This is the back and the cutting lip of a scoop on our lunar-soil digger. Each rover has eleven, and we build one rover a year.

The scoop's floor is flat 304 sheet, 160 mm wide, and reaches 52 mm back from its mouth edge. Its two end walls will be cut to whatever profile you choose. The floor lies on a belt, and a cross bar of the machine passes 72 mm outside that belt, so the lip must stay clear of it.

The scoop cuts fine, abrasive soil about 60 mm deep, mouth first, and may meet stones with up to 280 N. At the top it goes over a pulley at about 0.8 m/s and must let go of all its soil within that half turn. Soil that sticks in corners is lost payload.

Soil packs into corners, so the back is one smooth curve: an arc of 52 mm inside radius about the mouth edge, starting at the back of the floor. It meets the floor and the end walls at right angles, and soil would stick in those corners bare. So after welding and before painting they are roughened, degreased and filled with epoxy to a radius of 10 mm. The filling runs out over the last 10 mm before the lip, where stones would chip it. It takes about 7 cm³, or 2% of the scoop's room, and adds about 8 g. After 60° the back runs on straight for 30 mm to the lip. The lip therefore leans outward at 30° to the floor, which opens the scoop and lets the soil slide off as it goes over the head.

The lip stands 60 mm above the belt, directly over the mouth edge, and passes the cross bar with about 12 mm to spare.

The blank is 1.2 mm 304 stainless, cut by laser and rolled, which needs no tool of its own for eleven pieces. Thin sheet keeps the belt's load down, and the welded end walls stiffen it.

The edge is ground on the outside at 15° to a 0.3 mm land, so it cuts without being a knife edge that would turn over on stones. The shell is painted after welding.

CAD program (CadQuery, mm):

```python
"""Scoop shell. Rolled from the belt up, and then straight to the bevelled lip; drawn with that lip along +x. The epoxy in its corners is left off."""

from math import cos, radians, sin, tan
import cadquery as cq

SCOOP_R = 52
SCOOP_Y = 80
SCOOP_T = 1.2
LIP_ANGLE = 15
LIP_LAND = 0.3
LIP_FLARE = 30  # the lip leans out so far, and lets the soil go as the scoop comes over the head
LIP_L = SCOOP_R * tan(radians(LIP_FLARE))

land, run = SCOOP_R + LIP_LAND, (SCOOP_T - LIP_LAND) / tan(radians(LIP_ANGLE))
outer_r = SCOOP_R + SCOOP_T
start = radians(180 - LIP_FLARE)
middle = (start + radians(90)) / 2

result = (
    cq.Workplane("XZ")
    .moveTo(SCOOP_R * cos(start), SCOOP_R * sin(start))
    .threePointArc((SCOOP_R * cos(middle), SCOOP_R * sin(middle)), (0, SCOOP_R))
    .lineTo(LIP_L, SCOOP_R)
    .lineTo(LIP_L, land)
    .lineTo(LIP_L - run, outer_r)
    .lineTo(0, outer_r)
    .threePointArc(
        (outer_r * cos(middle), outer_r * sin(middle)),
        (outer_r * cos(start), outer_r * sin(start)),
    )
    .close()
    .extrude(SCOOP_Y, both=True)
)
```
